The back of a robot's cross beam is open where its motor and wiring lie. Design the cover for it.

Datum: middle of the beam's flat back, x to the right seen from the front.

- The back is 114 mm high and lies between two columns 435 mm apart.
- The open bay reaches 32 mm above and below the middle. Beyond it, up to the edges, are walls 5 mm thick that can take M3 threads.
- A stepper motor, 56 mm square, stands in the bay at x 188. It ends 3 mm inside the back, runs warm and has no fan.
- The head's overhang passes above the beam, so nothing limits the cover to the rear but good sense.

It carries no load. Service staff take it off to reach the belt's lock screws, and hands must not reach the motor or wires with it on. We build 400 robots a year, one cover each.

With no load to carry, a flat sheet is enough: 5052 aluminium, 1.5 mm, laser cut and anodised. It lies wholly outside the back, so the 3 mm behind the motor stay free for air.

The outline is 434 x 112 mm, which leaves 0.5 mm to each column and 1 mm to the beam's upper and lower edges. The cover lifts straight off without touching the columns.

Six M3 screws hold it, at x -200, 0 and 200 and 45 mm above and below the middle. There they meet the beam's 5 mm walls, clear of the bay.

Nine upright slots, 4 x 44 mm, from x 110 to 190, let the motor's heat out. They stay within the height of the bay, and at 4 mm wide they keep fingers out. Together they open about 1,550 mm².

The part in CadQuery (millimetres):

```python
"""Beam cover, drawn where it stands in the robot: the middle of the beam's back is at (0, 241, 411), y runs to the rear and z up."""

import cadquery as cq

WIDTH = 485
COLUMN_T = 25
INNER = WIDTH / 2 - COLUMN_T  # the columns' inner faces
BEAM_Z = 411
BEAM_REAR = 241
BACK_T, BACK_HALF = 1.5, 56  # rear cover
BACK_SCREWS = [(x, side * 45) for x in (-200, 0, 200) for side in (-1, 1)]
VENT_W = 4
BACK_VENTS, VENT_L = range(110, 191, 10), 44
CLEAR = {3: 3.4, 4: 4.5, 5: 5.5, 6: 6.6}

cover = (
    cq.Workplane("XZ", origin=(0, BEAM_REAR + BACK_T, BEAM_Z))
    .rect(2 * (INNER - 0.5), 2 * BACK_HALF)
    .extrude(BACK_T)
    .edges("|Y")
    .fillet(2)
    .pushPoints(BACK_SCREWS)
    .circle(CLEAR[3] / 2)
    .cutThruAll()
    .pushPoints([(x, 0) for x in BACK_VENTS])  # vents behind the motor and beside it
    .slot2D(VENT_L, VENT_W, 90)
    .cutThruAll()
)

result = cover
```
